Wanted: a hand nut that quietens the sliding leg of a crutch by squeezing a split ring on to it.

Everything is measured from the main tube's lower end. Upward from there the tube has an M23 × 1.25 external thread, 17 mm long. The ring hangs below, backed by the tube's end. It is 21.5 mm across at the top, and its outside cone narrows from 21.2 mm at 3.9 mm below to 20.1 mm at 6.6 mm below. The leg, 19 mm across, runs through the middle and must slide freely when the nut is slack.

Keep below 45 mm above the tube's end, as a locking button comes next. Weak, wet hands turn it, and it must not work loose in walking. It meets rain, salt and knocks. Our moulder has no unscrewing tool. Annual quantity: 60,000.

Glass-filled nylon, PA6-GF30, won't corrode on the aluminium thread and is stiff enough to hold the cone. With no unscrewing tool, the bore is moulded at 21.3 mm, then drilled true to 21.83 mm, countersunk and tapped M23 × 1.25.

The nut is 24.5 mm high and hangs 9 mm below the tube's end when tight, so 15.5 mm of thread is engaged. The fine pitch keeps it from backing off. A run-out of one and a half pitches lies under the thread for the tap.

Below that, the cone narrows from 21.3 to 19.4 mm over 4.8 mm, matching the ring at about 11 degrees a side. The mouth under it clears the leg by 0.2 mm a side.

Outside, the body is 26 mm across, with six ribs 6.5 mm wide out to 27.5 mm for wet fingers. They run along the mould's pull. The slim body is the weak spot: it leaves only about 1.3 mm of wall behind the lower end of the thread, and 0.8 mm at the countersunk top.

The part in FreeCAD (millimetres):

```python
"""Lock nut. Its origin is the middle of its lower end, 9 mm below the main tube's end when tight; z runs up."""

import math
import FreeCAD as App
import Part
from FreeCAD import Vector

DRAFT = 0.6  # on moulded walls
LEAN = math.tan(math.radians(DRAFT))
THREAD_D, THREAD_P, THREAD_L = 23, 1.25, 17  # M23 x 1.25, rolled up from the tube, which is its pitch diameter
GUIDE_D = 19.4
NUT_D, NUT_H, NUT_RIB_D, NUT_RIB_H, NUT_RIB_W, NUT_RIBS = 26, 24.5, 27.5, 14, 6.5, 6
NUT_RIB_TOP = NUT_H - 1.5
NUT_CORE, NUT_BORE, NUT_MOUTH = 21.3, 21.83, 23.4  # as moulded, as drilled for the tap (55/64), countersink
NUT_SEAT = NUT_H - THREAD_L - 1.5 * THREAD_P  # the drilled bore's floor
CONE_Z, CONE_H = 0.6, 4.8  # the nut's inner cone

Z_AXIS = Vector(0, 0, 1)


def turned(points):
    """A profile of (radius, z) points revolved about Z."""
    profile = Part.makePolygon([Vector(r, 0, z) for r, z in points + points[:1]])
    return Part.Face(profile).revolve(Vector(), Z_AXIS, 360)


def nut_core():
    """The nut's guide, cone and bore as moulded."""
    cone_top = CONE_Z + CONE_H
    return turned([(0, 0), (GUIDE_D / 2 - CONE_Z * LEAN, 0), (GUIDE_D / 2, CONE_Z), (NUT_CORE / 2, cone_top),
                   (NUT_CORE / 2 + (NUT_H - cone_top) * LEAN, NUT_H), (0, NUT_H)])


tapped = True

# each bar makes two opposite ribs, narrowing downwards
rib_top, rib_foot = NUT_RIB_W / 2, NUT_RIB_W / 2 - NUT_RIB_H * LEAN
section = [(-rib_foot, NUT_RIB_TOP - NUT_RIB_H), (rib_foot, NUT_RIB_TOP - NUT_RIB_H),
           (rib_top, NUT_RIB_TOP), (-rib_top, NUT_RIB_TOP)]
bar = Part.Face(
    Part.makePolygon([Vector(-NUT_RIB_D, y, z) for y, z in section + section[:1]])
).extrude(Vector(2 * NUT_RIB_D, 0, 0))
ribs = bar.multiFuse([bar.rotated(Vector(), Z_AXIS, i * 720 / NUT_RIBS) for i in range(1, NUT_RIBS // 2)])
envelope = Part.makeCone(NUT_RIB_D / 2 - NUT_H * LEAN, NUT_RIB_D / 2, NUT_H)
ribs = ribs.common(envelope.rotated(Vector(), Z_AXIS, 180 / NUT_RIBS))  # the cone's seam lies between ribs

r = NUT_D / 2
nut = (
    turned([(0, 0), (r - 2, 0), (r - 0.3, 4), (r, NUT_RIB_TOP), (r - 0.5, NUT_H), (0, NUT_H)])
    .fuse(ribs)
    .cut(nut_core())
)
if tapped:  # drilled true, countersunk and tapped
    bore, crest, mouth = NUT_BORE / 2, THREAD_D / 2, NUT_MOUTH / 2
    nut = nut.cut(turned([
        (0, NUT_SEAT - bore * math.tan(math.radians(31))), (bore, NUT_SEAT), (bore, NUT_H - THREAD_L),
        (crest, NUT_H - THREAD_L), (crest, NUT_H - mouth + crest), (mouth, NUT_H), (0, NUT_H),
    ]))

result = nut.removeSplitter()
Part.show(result)
```
